This is the hollow rotor of a vacuum feedthrough, 200 a year. Zero is the port face; plus is toward the air.

It takes a customer's 65 mm shaft (−0.01/−0.04), sealed by two O-rings of 64.4 × 3.1 mm. Bearing inner rings, 80 mm bore, 1 mm corners, sit at 5–21 and 57–73 mm; the second goes on from the air end and is kept by a DIN 471 80 × 2.5 ring. Between them, fluid-filled poles of 85.3 mm bore slide over from the air end. They need a 0.15 mm radial gap and send 1.4 mWb along your wall.

Housing and cover openings are 81 mm, the cover ending at 90 mm. A collar of 70 mm bore occupies 93–108 mm and must not creep toward the cover. Its three M8 screws, 120° apart at 100.5 mm, push inward with 4.4 kN each; you must turn that into a releasable, scratch-free grip for 20 N·m. Thrust is 1.2 kN toward the port, where the front bearing's corners must not trap gas. Stay within −2 and 110 mm.

The wall must carry flux and also spring, so I choose 17-4PH: magnetic, stainless and hardenable. It is turned from hollow bar, slit, aged, ground and honed.

The middle is 85 mm across, giving the 0.15 mm gap and a shoulder for each bearing. Its section of 2,350 mm² carries the flux at 0.6 T. A lead-in of 2 × 0.5 mm meets the filled poles, and three notches vent the front shoulder. Behind the rear journal the neck drops to 79.9 mm so that the bearing slips over.

The tail is 69.8 mm across, with six slits 24 mm long. With the shaft centred, each screw bends one finger by up to 0.04 mm onto it, at roughly 330 MPa by a cantilever estimate. Annealed 304 would stay bent; aged 17-4PH springs back. A 73 mm bead stops the collar at 93 mm, and a groove 0.5 mm deep takes the screw tips, so eased screws still hold the collar.

CAD program (build123d, mm):

```python
"""Sleeve."""

from math import dist
from build123d import *

EDGE, LIP = 0.5, 0.2  # chamfers on turned edges, and on the lips of the O-ring grooves
GROOVE_W = 4.1
GROOVE_DEPTH = 2.4
BORE_ORING_Z = (16, 72)
BEARING_BORE = 80
BEARING_W = 16
SEAT_Z = 5
VENTS = 3
SLEEVE_VENT_D = 3.2
SEAL_D = 85
SEAL_LEAD_IN = 2  # taper that enters the filled poles
POLE_W = 12
MAGNET_L = 6
TRACK_DEPTH = 1
SPACER_W = 3
SPRING_H = 2
FRONT_SPACER_Z = SEAT_Z + BEARING_W
FRONT_POLE_Z = FRONT_SPACER_Z + SPACER_W
MAGNET_Z = FRONT_POLE_Z + POLE_W - TRACK_DEPTH
REAR_SPACER_Z = MAGNET_Z + MAGNET_L - TRACK_DEPTH + POLE_W
POLE_SPRING_Z = REAR_SPACER_Z + SPACER_W
REAR_BEARING_Z = POLE_SPRING_Z + SPRING_H
CLIP_Z = REAR_BEARING_Z + BEARING_W
CLIP_GROOVE_D = 76.5
CLIP_GROOVE_W = 2.65
COLLAR_BORE = 70
COLLAR_W = 15
COLLAR_Z = 93
SHAFT_D = 65
SLEEVE_BORE, BORE_GROOVE_D = SHAFT_D + 0.04, SHAFT_D + 2 * GROOVE_DEPTH
NOSE_Z, TAIL_END = -1, COLLAR_Z + COLLAR_W
JOURNAL_D = BEARING_BORE + 0.01  # k5
NECK_D = BEARING_BORE - 0.1  # the rear bearing slips over it
UNDERCUT_D, UNDERCUT_W = 79.4, 2  # wheel run-out at the shoulders
TAIL_D = COLLAR_BORE - 0.2
SLITS, SLIT_W = 6, 1.5
TAIL_Z, SLIT_L = 82, 24  # long fingers pass the screws' force on to the shaft
BEAD_D, BEAD_W = 73, 2  # keeps the collar off the cover
TIP_GROOVE_D, TIP_GROOVE_W = TAIL_D - 1, 8.2  # eased screws stay in it and keep the collar on
TIP_GROOVE_Z = COLLAR_Z + (COLLAR_W - TIP_GROOVE_W) / 2


def band(inner, outer, start, end, mode=Mode.ADD):
    """Sketches a ring's half section, between two diameters and two stations."""
    with Locations((inner / 2, start)):
        Rectangle((outer - inner) / 2, end - start, align=Align.MIN, mode=mode)


def rims(part, *places):
    """The circular edges at each (diameter, station)."""
    circles = part.edges().filter_by(GeomType.CIRCLE)
    return [e for e in circles for place in places if dist((2 * e.radius, e.arc_center.Z), place) < 0.001]


def radial(diameter, station, count, start=0):
    """Even places round a diameter, each with its z axis outward."""
    return [spot * Location((0, 0, station), (0, 90, 0)) for spot in PolarLocations(diameter / 2, count, start)]


vents = radial(SEAL_D, FRONT_SPACER_Z, VENTS, 90)
with BuildPart() as sleeve:
    with BuildSketch(Plane.XZ):
        band(SLEEVE_BORE, JOURNAL_D, NOSE_Z, CLIP_Z)
        band(SLEEVE_BORE, SEAL_D, FRONT_SPACER_Z, REAR_BEARING_Z)
        band(SLEEVE_BORE, NECK_D, CLIP_Z, TAIL_Z)
        band(SLEEVE_BORE, TAIL_D, TAIL_Z, TAIL_END)
        band(SLEEVE_BORE, BEAD_D, COLLAR_Z - BEAD_W, COLLAR_Z)
        band(CLIP_GROOVE_D, SEAL_D, CLIP_Z, CLIP_Z + CLIP_GROOVE_W, Mode.SUBTRACT)
        band(TIP_GROOVE_D, SEAL_D, TIP_GROOVE_Z, TIP_GROOVE_Z + TIP_GROOVE_W, Mode.SUBTRACT)
        for z in (FRONT_SPACER_Z - UNDERCUT_W, REAR_BEARING_Z):
            band(UNDERCUT_D, SEAL_D, z, z + UNDERCUT_W, Mode.SUBTRACT)
        for z in BORE_ORING_Z:
            band(SHAFT_D, BORE_GROOVE_D, z - GROOVE_W / 2, z + GROOVE_W / 2, Mode.SUBTRACT)
    revolve(axis=Axis.Z)
    chamfer(rims(sleeve, (SLEEVE_BORE, NOSE_Z), (JOURNAL_D, NOSE_Z), (SEAL_D, FRONT_SPACER_Z),
                 (NECK_D, TAIL_Z), (TAIL_D, TAIL_END), (SLEEVE_BORE, TAIL_END)), EDGE)
    chamfer(rims(sleeve, (SEAL_D, REAR_BEARING_Z)), SEAL_LEAD_IN, EDGE)
    for z in BORE_ORING_Z:
        chamfer(rims(sleeve, (SLEEVE_BORE, z - GROOVE_W / 2), (SLEEVE_BORE, z + GROOVE_W / 2)), LIP)
    with Locations(vents):
        Hole(SLEEVE_VENT_D / 2, (SEAL_D - UNDERCUT_D) / 2)
    with BuildSketch(Plane.XY.offset(TAIL_END)):
        with PolarLocations(0, SLITS // 2, angular_range=180):
            Rectangle(NECK_D, SLIT_W)
    extrude(amount=-SLIT_L, mode=Mode.SUBTRACT)

result = sleeve.part
```
